Above each pump of a slope mower stands a small table: one carries the hydraulic oil tank, the other the control box. We want a single top that serves both. From its centre, the tank's four M6 bolts sit at ±40 mm across and ±90 mm along, and the box's four M6 screws at ±69 and ±84 mm. Two upright steel legs, 3 mm thick and 160 mm wide, support it; their outer faces are 204 mm apart along its length. The full tank weighs about 6 kg, and rough ground can shake it with 5 g. Oil and rain will reach it. Yearly need: 200.

One plate carries both hole patterns, eight holes of 6.6 mm, so there is no left or right version to mix up.

The load is 6 kg × 9.81 × 5, about 300 N. If it all stood in the middle of the 198 mm between the legs, a 3 mm plate 160 mm wide would see 300 × 198 / 4 over 240 mm³ = 62 MPa. In fact the tank's bolts sit close to the legs, so 3 mm of S235 is ample without ribs or folds.

The plate is as wide as the legs and 214 mm long. It overhangs each leg by 5 mm, which gives the weld a ledge. Corners are rounded with 4 mm. It is laser-cut flat, welded to the legs and powder-coated with them.

The model, in CadQuery:

```python
"""Shelf."""

import cadquery as cq

SHELF_W = 160
SHELF_HALF = 102
SHELF_T = 3
OIL_BOLTS = [(a * 40, b * 90) for a in (1, -1) for b in (1, -1)]
BOX_SCREWS = [(a * 69, b * 84) for a in (1, -1) for b in (1, -1)]


def make_shelf():
    return (
        cq.Workplane("XY")
        .rect(SHELF_W, 2 * SHELF_HALF + 10)
        .extrude(SHELF_T)
        .edges("|Z")
        .fillet(4)
        .cut(
            cq.Workplane("XY")
            .pushPoints(OIL_BOLTS + BOX_SCREWS)
            .circle(6.6 / 2)
            .extrude(SHELF_T)
        )
    )


result = make_shelf()
```
